The turning head of a lifting arm is a tube with a bearing hub in its middle. Two of these pieces, one above the other, join hub and tube for good.

- Hub: steel, turned to 148 mm outside, with its bearing seats already finished.
- Head: seamless steel tube, 233 mm inside by its nominal size, but as rolled it may be up to 2.5 mm smaller.
- The piece must hold the hub in the tube's centre while the two are joined.
- Along the hub, each piece has 35 mm of room clear of the bearing seats.
- Together the two carry 4.5 kN sideways and 3.5 kN downward.
- Needed: 240 a year. Indoor use; the head is painted afterwards.

One neighbour is turned and the other is as rolled, so the two edges need different play. I use a flat ring, laser-cut from 8 mm S235 and welded to both.

The bore is 148.1 mm, which slips over the hub with 0.05 mm all round. A laser doesn't hold 8 mm plate that closely, so it cuts the bore 2 mm small, and the bore is then turned to size. The outside is 230 mm, so it still enters a tube that is 2.5 mm undersize, and leaves a 1.5 mm gap at nominal size that the weld can bridge. That gap alone would let the hub sit off centre. Six nibs, each 8 mm wide, therefore reach out to 232.9 mm, and are filed to suit the tube at hand.

Strength is no issue: 3.5 kN down on one ring alone shears π × 148 × 8 mm at 0.9 MPa. At 8 mm the ring takes little of the 35 mm along the hub, and keeps the weld's heat away from the seats.

The part in FreeCAD (millimetres):

```python
"""Hub ring."""

import math

import FreeCAD as App
import Part
from FreeCAD import Vector

WELD_GAP, TUBE_GAP = 0.05, 1.5  # play at a weld: to a turned face, and to a tube as rolled
NIB_W, NIB_COUNT = 8, 6  # they centre a ring across that gap, and are filed to suit the tube
HUB_D = 148
HUB_RING_T = 8
HEAD_D = 245
HEAD_WALL = 6


def polar(radius, angle):
    return Vector(radius * math.cos(angle), radius * math.sin(angle), 0)


def arc(radius, start, end):
    """An arc round the origin, from one angle to another."""
    points = [polar(radius, a) for a in (start, (start + end) / 2, end)]
    return Part.Arc(*points).toShape()


def nibbed_disc(outside, nib_outside, height):
    """A disc with the nibs of a ring that is welded into a tube."""
    root = math.asin(NIB_W / 2 / outside)
    tip = math.asin(NIB_W / 2 / nib_outside)
    step = 2 * math.pi / NIB_COUNT
    edges = []
    for i in range(NIB_COUNT):
        a = math.radians(15) + i * step
        edges += [
            Part.makeLine(polar(outside, a - root), polar(nib_outside, a - tip)),
            arc(nib_outside, a - tip, a + tip),
            Part.makeLine(polar(nib_outside, a + tip), polar(outside, a + root)),
            arc(outside, a + root, a + step - root),
        ]
    return Part.Face(Part.Wire(edges)).extrude(Vector(0, 0, height))


bore = HUB_D + 2 * WELD_GAP

tube = HEAD_D - 2 * HEAD_WALL
part = nibbed_disc(tube / 2 - TUBE_GAP, tube / 2 - WELD_GAP, HUB_RING_T)

result = part.cut(Part.makeCylinder(bore / 2, HUB_RING_T))
Part.show(result)
```
